A welded stand carries a palletizing robot over a pallet track. Each of its four legs needs a foot that spreads the load and ties it to a concrete floor. 1,200 feet a year.

- The leg is a square tube, 150 mm outside, welded upright on the middle of the foot.
- A hard stop of the arm puts up to 20 kN on a foot upward, or 30 kN downward. A crash at the waist adds 9 kN sideways.
- The track's edge runs 235 mm from the leg's axis; the foot must stay clear of it.
- The floor fixings are tightened with a socket after the leg is welded on.
- Indoors, with abrasive dust.

The foot has to turn an uplift of 20 kN into floor fixings without bending. I choose a 300 mm square of S235, 20 mm thick, laser-cut with corners of 10 mm radius. It ends 85 mm short of the track.

Two M20 anchors are enough, at 10 kN each. They sit on a diagonal, 115 mm from the middle both ways, so their pull stays centred under the leg. That leaves 40 mm from each anchor's axis to the planes of the leg's faces, enough for a socket.

The corner bends about a line across the leg's corner, 61 mm from the anchor and 220 mm long: 10,000 × 61 / 14,700 = 41 MPa. The plate is painted together with the stand after welding.

The model, in build123d:

```python
"""Sole plate."""

import math
from dataclasses import dataclass
from build123d import *

CUT = Mode.SUBTRACT
PITCH = {3: 0.5, 4: 0.7, 5: 0.8, 6: 1, 8: 1.25, 10: 1.5, 12: 1.75, 16: 2, 20: 2.5, 24: 3}
CLEAR = {3: 3.4, 4: 4.5, 5: 5.5, 6: 6.6, 8: 9, 10: 11, 12: 13.5, 16: 17.5, 20: 22}
SUNK = 2.24  # ISO 10642 head, in diameters


def polar(radius, angle, about=(0, 0)):
    return (about[0] + radius * math.cos(math.radians(angle)), about[1] + radius * math.sin(math.radians(angle)))


def grid(xs, ys):
    return [(x, y) for x in xs for y in ys]


def both(value):
    return (-value, value)


def belt(circles, inset=0.0):
    """The outline round circles (x, y, r), anticlockwise; a negative r is a hollow."""
    runs = []
    for (x0, y0, r0), (x1, y1, r1) in zip(circles, circles[1:] + circles[:1]):
        side = math.degrees(math.atan2(y1 - y0, x1 - x0) - math.acos((r0 - r1) / math.hypot(x1 - x0, y1 - y0)))
        runs.append(Edge.make_line(polar(r0 - inset, side, (x0, y0)), polar(r1 - inset, side, (x1, y1))))
    arcs = [Edge.make_tangent_arc(a @ 1, a % 1, b @ 0) for a, b in zip(runs, runs[1:] + runs[:1])]
    return Face(Wire([edge for pair in zip(runs, arcs) for edge in pair]))


def oblong(width, height, r, at=(0, 0)):
    return [(at[0] + i * (width / 2 - r), at[1] + j * (height / 2 - r), r) for i, j in ((1, -1), (1, 1), (-1, 1), (-1, -1))]


def half_section(*points):
    """A sketch to revolve, from (diameter, z)."""
    return Face(Wire.make_polygon([(d / 2, 0, z) for d, z in points]))


@dataclass
class Holes:
    """Like holes whose mouths lie at z on a plane and look along it (way 1) or against it.
    kind: drill, tap, ream, flat (flat-bottomed), seat (finished to H7), face (a faced pad) or groove."""

    at: list
    z: float
    way: int
    kind: str
    d: float
    depth: float
    through: bool = False
    mouth: float = 0  # diameter of a countersink or lead-in
    inner: float = 0  # diameter that a groove leaves standing, or of the cored hole in a seat or face
    plane: Plane = None

    def seats(self, lift=0):
        flip = Rot(0 if self.way > 0 else 180, 0, 0)
        return [(self.plane or Plane.XY).location * Pos(x, y, self.z) * flip * Pos(0, 0, lift) for x, y in self.at]

    @property
    def core(self):
        return round((self.d - PITCH[self.d]) * 20) / 20

    @property
    def drilled(self):
        return self.depth + (0 if self.through else 2.5 * PITCH[self.d])

    def section(self):
        axis = self.inner if self.kind == "groove" else 0
        top = [(self.mouth, 0), (self.d, (self.d - self.mouth) / 2)] if self.mouth else [(self.d, 0)]
        end = [(self.core, -self.depth), (self.core, -self.drilled)] if self.kind == "tap" and not self.through else []
        wall = [*top, (self.d, -self.depth), *end]
        return half_section((axis, 0), *wall, (axis, wall[-1][1]))


def passing(at, z, way, m, depth, sunk=False, **more):
    return Holes(at, z, way, "drill", CLEAR[m], depth, through=True, mouth=SUNK * m if sunk else 0, **more)


def machine(*groups):
    for holes in groups:
        with Locations(*holes.seats()):
            add(Solid.revolve(holes.section(), 360, Axis.Z), mode=CUT)


SOLE, SOLE_T = 300, 20
ANCHORS = passing(grid(both(115), both(115))[1:3], SOLE_T, 1, 20, SOLE_T)


def lift(z):
    return Pos(0, 0, z)


with BuildPart() as plate:
    extrude(belt(oblong(SOLE, SOLE, 10)), SOLE_T)
    machine(ANCHORS)

result = plate.part
```
